A turbo downpipe needs a piece that turns the gas from the inlet cone down to a clamped joint. Its lower end sits on the floor of a flange socket, 83.6 mm in diameter and 5 mm deep, with a 79.5 mm bore beyond; the centre of that floor is the datum. The cone's end, 82.55 mm outside and 79.5 mm inside, is centred 139 mm along the datum axis and 120.5 mm to one side, facing 87° away from it. A sensor boss with a 21.8 mm spigot enters the side of the turn 55 mm along the axis. Gas is at 900 °C and 1 bar gauge. The yearly need is 400, and the neighbours are stainless 304.

Radius is the main choice. The turn has 120.5 mm of sideways room; two diameters, 165 mm, would need 156 mm. A radius of 124 mm, or 1.5 diameters, fits and leaves 3 mm of straight at the cone and 15 mm at the flange. Of those 15 mm, 5 sit in the socket and 10 stay clear for the torch.

The tube is 82.55 x 1.5 mm in 304, like its neighbours, and flush with the cone inside and out. It is drawn round a die over a mandrel, bent long and then trimmed square. The outside of the bend thins to about 1.5 / 1.33 = 1.1 mm, where 1 bar causes under 4 MPa. An end up to 2% oval, 83.4 mm at its widest, still enters the socket.

The 22 mm sensor hole is drilled after bending, so it stays round, and gives the spigot 0.1 mm a side.

The model, in FreeCAD:

```python
"""Elbow."""

import math
import FreeCAD as App
import Part
from FreeCAD import Vector

BURR = 0.2
WALL = 1.5
ELBOW_D = 82.55
ELBOW_R = 124
FEED_IN = 15
BEND = 87
FEED_OUT = 3
BUNG_D = 25
REAR_BUNG_ANGLE = 18
REAR_BUNG_CLOCK = 97
REAR_HOLE = 22


def on_elbow(angle, clock):
    """A place on the elbow's skin; z points out of it, x upstream."""
    return (
        App.Placement(Vector(ELBOW_R, 0, FEED_IN), App.Rotation(Vector(0, 1, 0), angle))
        * App.Placement(Vector(-ELBOW_R, 0, 0), App.Rotation(Vector(0, 0, 1), clock))
        * App.Placement(Vector(ELBOW_D / 2, 0, 0), App.Rotation(Vector(0, 1, 0), 90))
    )


def on_bend(angle):
    """A point on the bend's centreline, angle in radians."""
    return Vector(
        ELBOW_R * (1 - math.cos(angle)), 0, FEED_IN + ELBOW_R * math.sin(angle)
    )


def sweep(radius):
    """A solid rod along the path."""
    profile = Part.Wire(Part.makeCircle(radius))
    return path.makePipeShell([profile], True, False, 1)


REAR_PORT = on_elbow(REAR_BUNG_ANGLE, REAR_BUNG_CLOCK)

bend = math.radians(BEND)
bend_start = on_bend(0)
bend_end = on_bend(bend)
outlet = bend_end + Vector(math.sin(bend), 0, math.cos(bend)) * FEED_OUT
path = Part.Wire(
    [
        Part.LineSegment(Vector(0, 0, 0), bend_start).toShape(),
        Part.Arc(bend_start, on_bend(bend / 2), bend_end).toShape(),
        Part.LineSegment(bend_end, outlet).toShape(),
    ]
)

shell = sweep(ELBOW_D / 2).cut(sweep(ELBOW_D / 2 - WALL))
end_edges = [
    e
    for f in shell.Faces
    if isinstance(f.Surface, Part.Plane)
    for e in f.Edges
    if e.Curve.Radius > (ELBOW_D - WALL) / 2
]
shell = shell.makeChamfer(BURR, end_edges)

hole = Part.makeCylinder(REAR_HOLE / 2, BUNG_D)
hole.Placement = REAR_PORT * App.Placement(Vector(0, 0, -BUNG_D / 2), App.Rotation())

# Both rims of the hole are deburred
result = shell.cut(hole)
rims = [
    e
    for e in result.Edges
    if isinstance(e.Curve, Part.BSplineCurve)
    and (e.CenterOfMass - REAR_PORT.Base).Length < REAR_HOLE / 2
]
result = result.makeChamfer(BURR, rims)
Part.show(result)
```
